Two legs carry a waste cabinet and a screen above a robot's base, and their cables must not show; 4,000 legs a year. From the leg's foot, the cabinet hangs on its inner face by M6 screws at 200, 260, 660 and 720 mm, with 200 N a leg; cables enter there at 11 mm, and on one leg a cable leaves at 88 mm, through 16 mm grommets; and at 918 mm a cross-piece sits on top, whose hollow tenon, 41 x 27.5 mm and 72 long, reaches down inside and is held by M5 screws 30 and 60 mm below the top. The foot stands on a 4 mm steel bracket with M6 clearance holes at ±8.5/±26 mm, a push at the screen bends each leg with up to 50 N m fore and aft, and luggage rubs along the outside.

A straight hollow leg with the same section all along is a natural extrusion, and at 4,000 a year the die costs little per piece. I choose 6063-T6, 33 x 70 mm with 2.5 mm walls and 10 mm corners, long side fore and aft. With its screw ports, its section modulus is roughly 14,000 mm³, so 50 N m gives about 4 MPa.

Four screw ports run along the corners, at the bracket's hole pattern. Tapped M6 for 18 mm at the foot, they need no welded end plate. Over the 52 mm between front and rear pairs, each screw takes about 480 N. The ports leave a 42 mm channel between them, which guides the tenon and gives the cables their way.

All cross holes go through the inner wall only, so the outside stays closed: 9 mm for rivet nuts, as 2.5 mm is thin for an M6 thread, 16 mm for the grommets and 5.5 mm for the tenon's screws. Both legs are drilled alike, and a plug closes the hole at 88 mm where no cable leaves. Powder coat takes the rubbing.

The model, in CadQuery:

```python
"""Upright. Its -x face looks at the cabinet."""

import math
import cadquery as cq

UPRIGHT_T, UPRIGHT_D, UPRIGHT_R, UPRIGHT_L = 33, 70, 10, 918
UPRIGHT_WALL, PORT_X, PORT_Y, PORT_D, PORT_THREAD = 2.5, 8.5, 26, 5, 18
TENON_SCREWS = (30, 60)
HARNESS_HOLE_D, HARNESS_HOLE_Z, RANGER_HOLE_Z = 16, 11, 88  # inside the base, and under the cabinet's floor
TRAY_POINTS = (230, 690)
TRAY_PITCH = 60
TRAY_NUT_D = 9
CLEAR = {3: 3.4, 4: 4.5, 5: 5.5, 6: 6.6}  # ISO 273 clearance holes
SIDES = (1, -1)


def corners(x, y):
    return [(sx * x, sy * y) for sy in (-1, 1) for sx in SIDES]


TRAY_HOLES = [at + s * TRAY_PITCH / 2 for at in TRAY_POINTS for s in SIDES]


def upright_profile():
    bosses = (
        cq.Workplane("XY")
        .pushPoints(corners(PORT_X + 5, PORT_Y + 5))
        .rect(10 + PORT_D + 2 * UPRIGHT_WALL, 10 + PORT_D + 2 * UPRIGHT_WALL)
        .extrude(UPRIGHT_L)
        .edges("|Z")
        .fillet(PORT_D / 2 + UPRIGHT_WALL)
    )
    room = (  # with four open screw ports
        cq.Workplane("XY")
        .rect(UPRIGHT_T - 2 * UPRIGHT_WALL, UPRIGHT_D - 2 * UPRIGHT_WALL)
        .extrude(UPRIGHT_L)
        .cut(bosses)
        .edges("|Z")
        .filter(
            lambda e: abs(e.Center().x) > UPRIGHT_T / 2 - UPRIGHT_WALL - 0.1
            or abs(e.Center().y) > UPRIGHT_D / 2 - UPRIGHT_WALL - 0.1
        )
        .fillet(1)
    )
    profile = (
        cq.Workplane("XY")
        .rect(UPRIGHT_T, UPRIGHT_D)
        .extrude(UPRIGHT_L)
        .edges("|Z")
        .fillet(UPRIGHT_R)
        .cut(room)
    )
    for x, y in corners(PORT_X, PORT_Y):
        port = cq.Workplane("XY", origin=(x, y, 0)).circle(PORT_D / 2).extrude(UPRIGHT_L)
        slot = (
            cq.Workplane("XY", origin=(x, y, 0))
            .transformed(rotate=(0, 0, math.degrees(math.atan2(-y, -x * 3))))
            .center((PORT_D + 0.5) / 2, 0)
            .rect(PORT_D + 0.5, PORT_D / 2)
            .extrude(UPRIGHT_L)
        )
        profile = profile.cut(port.union(slot))
    return profile


threads = cq.Workplane("XY").pushPoints(corners(PORT_X, PORT_Y)).circle(3).extrude(PORT_THREAD)

inner = cq.Workplane("YZ").workplane(offset=-UPRIGHT_T / 2)
harness_holes = (
    inner.pushPoints([(0, HARNESS_HOLE_Z), (0, RANGER_HOLE_Z)])
    .circle(HARNESS_HOLE_D / 2)
    .extrude(UPRIGHT_WALL + 1)
)
tray_holes = (
    inner.pushPoints([(0, z) for z in TRAY_HOLES])
    .circle(TRAY_NUT_D / 2)
    .extrude(UPRIGHT_WALL + 1)
)
tenon_holes = (
    inner.pushPoints([(0, UPRIGHT_L - z) for z in TENON_SCREWS])
    .circle(CLEAR[5] / 2)
    .extrude(UPRIGHT_WALL + 1)
)

result = upright_profile().cut(threads).cut(harness_holes).cut(tray_holes).cut(tenon_holes)
```
